Background: a satellite's electronics sit on separate circuit boards, and each needs a closed, screening metal housing. One design serves all.
- Board: 84 x 78 x 1.6 mm, held by four M3 x 8 screws at 74 x 68 mm, with solder tails underneath.
- Lid: a flat 1.5 mm sheet. It carries a round connector 44 mm from the middle along the long side, which reaches 17.5 mm below the lid and has a nut 22 mm across corners.
- Mounting: four M4 x 45 screws at 104 x 74 mm go through lid and housing, and need 7.5 mm of thread in the floor beneath.
- One housing is lowered through a 156 mm round bore.
- 3 g sideways, vacuum.
- Six per satellite, twelve a year.

Twelve a year don't pay for a casting mould, so the housing is milled from a 6061-T6 block, 120 x 90 x 36 mm, with 2 mm walls and floor. The height follows from the M4 screws: 45 mm less the thread and the lid leaves 36 mm.

The pocket has two levels, both cut from above. The lower one leaves four corner pads at 8 mm, where the board lies 6 mm above the floor, which leaves room for its solder tails. The upper one leaves smaller corner columns for the M4 screws, so these clamp lid and housing together in one go. Inner corners of 5.5 mm let an 11 mm cutter do the work.

Above the board 26 mm is free, so the connector's tail ends about 9 mm over it. With 8 mm outer corners the box measures 144 mm across its diagonal and passes the 156 mm bore.

The part in build123d (millimetres):

```python
"""Box."""

from build123d import *

CLEAR = {2: 2.4, 3: 3.4, 4: 4.5, 5: 5.5, 6: 6.6, 8: 9}
BOX_SIZE = (120, 90, 36)
BOX_CORNER = 8
BOX_WALL = 2
BOX_BOLT = (52, 37)
BOARD_BOLT = (37, 34)
BOARD_Z = 8


def corners(x, y):
    return [(x, y), (-x, y), (-x, -y), (x, -y)]


def profile(points, plane=Plane.XZ):
    """A closed outline; a third number rounds that corner."""
    with BuildSketch(plane) as outline:
        Polygon(*[p[:2] for p in points], align=None)
        for x, y, radius in (p for p in points if len(p) == 3):
            fillet(outline.vertices().sort_by_distance((x, y, 0))[0], radius)
    return outline.sketch


def box_plan():
    with BuildSketch() as plan:
        RectangleRounded(*BOX_SIZE[:2], BOX_CORNER)
        with Locations(*corners(*BOX_BOLT)):
            Circle(CLEAR[4] / 2, mode=Mode.SUBTRACT)
    return plan.sketch


def cross_pocket(x, y, z):
    """The room in a box, less corner blocks that begin at x, y."""
    a, b = BOX_SIZE[0] / 2 - BOX_WALL, BOX_SIZE[1] / 2 - BOX_WALL
    quarter = [(a, y, 5.5), (x, y, 4), (x, b, 5.5)]
    return profile([(i * p[0], j * p[1], p[2]) for i, j in corners(1, 1) for p in quarter[::i * j]], Plane.XY.offset(z))


with BuildPart() as box:
    extrude(box_plan(), BOX_SIZE[2])
    extrude(cross_pocket(BOX_BOLT[0] - 5, BOX_BOLT[1] - 5, BOARD_Z), BOX_SIZE[2], dir=(0, 0, 1), mode=Mode.SUBTRACT)
    extrude(cross_pocket(BOARD_BOLT[0] - 4.5, BOARD_BOLT[1] - 4.5, BOX_WALL), BOARD_Z - BOX_WALL, dir=(0, 0, 1), mode=Mode.SUBTRACT)
    with Locations(*corners(*BOARD_BOLT)):
        Hole(3 / 2)

result = box.part
```
